The lid of a wire feeder slams shut and is held by a sprung latch near its lower edge. Design the piece inside the case that the latch's bolt catches behind.

Datum is the case's floor (z 0) and the closed lid's inner face (y 0, inward positive). The bolt is 12 mm wide and lies between y 4.1 and y 9.9. Its tip hangs down to z 32.2, and lifts 7 mm when the latch is pulled or when its 45° ramp rides over an edge. It should catch by about 5 mm. The lid may arrive a few millimetres to either side. Someone will tug at the shut lid with 150 N. The case is 2 mm sheet steel, painted. 100 a year.

The piece must fit in the 4.1 mm between lid and bolt, and reach just above the bolt's tip. An upright tab does that. I laser-cut it from 3 mm DC01 and weld it to the floor, 0.5 mm behind the lid. That leaves 0.6 mm before the bolt, so the lid hardly rattles.

It is 37.2 mm high, which gives the bolt 5 mm of bite. When the bolt lifts its 7 mm, it clears the top by 2. The tab is 80 mm wide against a bolt of 12, so a lid that sits off to one side still catches.

A tug of 150 N about 35 mm up bends the foot to 150 × 35 / 120 = 44 N/mm², a third of what this soft steel takes. The case's floor is only 2 mm thick and takes the same bending, and that sets the tab's width: over 50 mm it would make 150 × 35 / 33.3 = 158 N/mm², more than the 140 this steel is sure to bear, and a tug could leave the floor bent and the tab leaning. Over 80 mm the floor sees 150 × 35 / 53.3 = 98 N/mm². The top corners are cut off by 3 mm. It is painted with the case.

The part in CadQuery (millimetres):

```python
"""Latch keeper, drawn lying flat: y runs up from the case's floor, and z toward the lid, from the face that the bolt catches."""

import cadquery as cq

ELBOW_SHELF = 84
FEEDER_T = 2
FEEDER_BRACKET = (204, 150, 15)
FEEDER_PAD = (200, 140, 15)
FEEDER_Z = ELBOW_SHELF + FEEDER_BRACKET[2] + FEEDER_PAD[2]
LATCH_AT = (134, 168)
LATCH_BITE = 5
BOLT_TIP = -19.8
KEEPER = (80, LATCH_AT[1] + BOLT_TIP + LATCH_BITE - FEEDER_Z - FEEDER_T, 3)  # wide enough to spare the thinner floor

# stands on the floor, just inside the lid
result = (
    cq.Workplane("XY")
    .box(*KEEPER, centered=(True, False, False))
    .edges("|Z and >Y")
    .chamfer(3)
)
```
